- The fist of a toy robot, which holds a 4 mm shaft as its sword; a second one serves as the thumb of the other hand. 100,000 a year.
- Datum: the wrist bolt, M4, normal to the fist's base. On the base, inside the fist, lie a wave washer 8 mm across and a 7 mm head, 2.7 mm high together.
- The shaft crosses the bolt's axis at a right angle and is held at two points, one on each side of it.
- Inside the fist, a clip 4 mm long sits on the shaft and reaches 3.9 mm from its axis toward the base, at the tips of two wings. The tips stand 7.1 mm apart, one on each side of the bolt's head.
- The clips slip at about 9 N along the shaft.
- On the side of the sword's point, the boss of its guard, 9 mm across, stands against the outside of the leg. An M4 set screw, drawn to about 500 N, holds it on the shaft.
- As the thumb, it turns on an M4 bolt through one of the shaft's holes, with a nut 2 mm thick inside.

Two holes in line and a base between them make a U, bent from one strip. It is stamped in 0.8 mm DC01, which takes the 0.8 mm inside radius, and powder coated.

The stack on the base fixes the shaft's height. Sheet 0.8 mm, washer and head 2.7 mm, and the clip's 3.9 mm come to 7.4 mm. The holes are 7.5 mm from the outside of the base, which leaves 0.1 mm. The shaft can drop 0.15 mm in its holes, but the clip still passes, as the tips of its wings come down beside the head and not on it.

The U is 13.6 mm wide outside and 12 mm inside. Between the bends, 10.4 mm of flat base takes the 8 mm washer. The legs are 11.8 mm wide and round-ended, and all three holes are 4.3 mm, which clears both the shaft and an M4 bolt.

A clip that bears on a leg bends it with at most 9 × 7.1 = 64 N mm. The base takes this up at its hole, the weakest section, which yields at 7.5 × 0.8²/6 × 200 = 160 N mm, so the clip slips first.

That holds for a pull on the sword. A push on its point comes through the boss, whose set screw holds about 2 × 0.15 × 500 = 150 N, and here the base yields first, at 160 / 7.1 = 23 N. A harder push, with the fist held fast, bends the leg inward; the soft steel can be bent back.

The model, in OpenSCAD:

```openscad
// U bracket.

$fn = 96;

PITCH = 12.7;
SHEET = 0.8;
WIDTH = 11.8;
HOLE = 4.3;  // clears M4 and the 4 mm shafts after coating
BEND_R = 0.8;
TAB_HOLE = 7.5;  // from the outside of a bend to the hole in its tab
TAB = TAB_HOLE + WIDTH / 2;
WEB_END = 6.8;  // from the last hole of a web to the outside of its tab
U_WEB = 1;
eps = 0.01;

holes = U_WEB;
half = (holes - 1) * PITCH / 2 + WEB_END;

// The section of bent sheet, closed well above the ends of the tabs.
module bent_section() {
    outer_r = BEND_R + SHEET;

    module bend_centres()
        translate([-half + outer_r, outer_r])
            square([2 * (half - outer_r), 2 * TAB]);

    difference() {
        offset(r = outer_r) bend_centres();
        offset(r = BEND_R) bend_centres();
    }
}

// A round-ended tab with its hole, seen along X.
module tab_outline() {
    difference() {
        hull()
            for (y = [-TAB_HOLE, TAB_HOLE])
                translate([0, y]) circle(d = WIDTH);
        translate([0, TAB_HOLE]) circle(d = HOLE);
    }
}

difference() {
    intersection() {
        rotate([90, 0, 0])
            linear_extrude(WIDTH + 2 * eps, center = true)
                bent_section();
        rotate([90, 0, 90])
            linear_extrude(2 * (half + eps), center = true)
                tab_outline();
    }
    for (i = [0 : holes - 1])
        translate([(i - (holes - 1) / 2) * PITCH, 0, -eps])
            cylinder(d = HOLE, h = SHEET + 2 * eps);
}
```
